Wherever the fingers of a 2,000 A air circuit breaker touch the fixed contact, a small pad has to pass 250 A with low resistance and must not weld, even when its finger carries 6.25 kA for 1 s. It sits on the finger's flat copper edge, 6 mm wide; with that edge as datum, the face of the fixed pad opposite, which is silver-nickel, 12 mm high and 60 mm long across eight fingers, stands 2.5 mm away when closed, and springs hold the two together with 90 N. The fingers stand at 7.7 mm pitch, a separate tip takes the arc, and the contacts work 10,000 times in indoor air; 72,000 pads are needed a year.

Low resistance asks for silver, but two silver faces can weld together under a fault current. Silver with tin oxide answers both: the oxide grains make any weld brittle, so the springs and the drive can break it, and the pad differs from its silver-nickel partner, which also makes sticking less likely.

The oxide does not dissolve in molten silver, so the pad is pressed from powder and sintered. Pressing to shape also wastes no silver, which counts at 72,000 a year.

It measures 6 x 12 x 2.5 mm. The width is the finger's, so the 1.7 mm gap to the next finger stays free. The height is the fixed pad's, and the thickness fills the space between finger and fixed pad. That is 180 mm³, about 1.8 g; the rest of the finger can be plain copper. The back is flat, for brazing to the finger's edge, and the four corners are rounded to 0.5 mm. Braze hardly wets the tin oxide, so the back must also have a layer of fine silver, 0.3 mm thick, pressed and sintered together with the rest. The layer is part of the 2.5 mm, and the program, which draws only the outer shape, does not show it.

The part in OpenSCAD (millimetres):

```openscad
// Moving pad.

$fn = 96;

FINGER_T = 6;
PAD_T = 2.5;
PAD_H = 12;

module rect(wide, high, r) {
    offset(r = r)
        square([wide - 2 * r, high - 2 * r], center = true);
}

module contact_pad(wide) {
    translate([0, PAD_T, 0])
        rotate([90, 0, 0])
            linear_extrude(height = PAD_T)
                rect(wide, PAD_H, 0.5);
}

module moving_pad() {
    contact_pad(FINGER_T);
}

moving_pad();
```
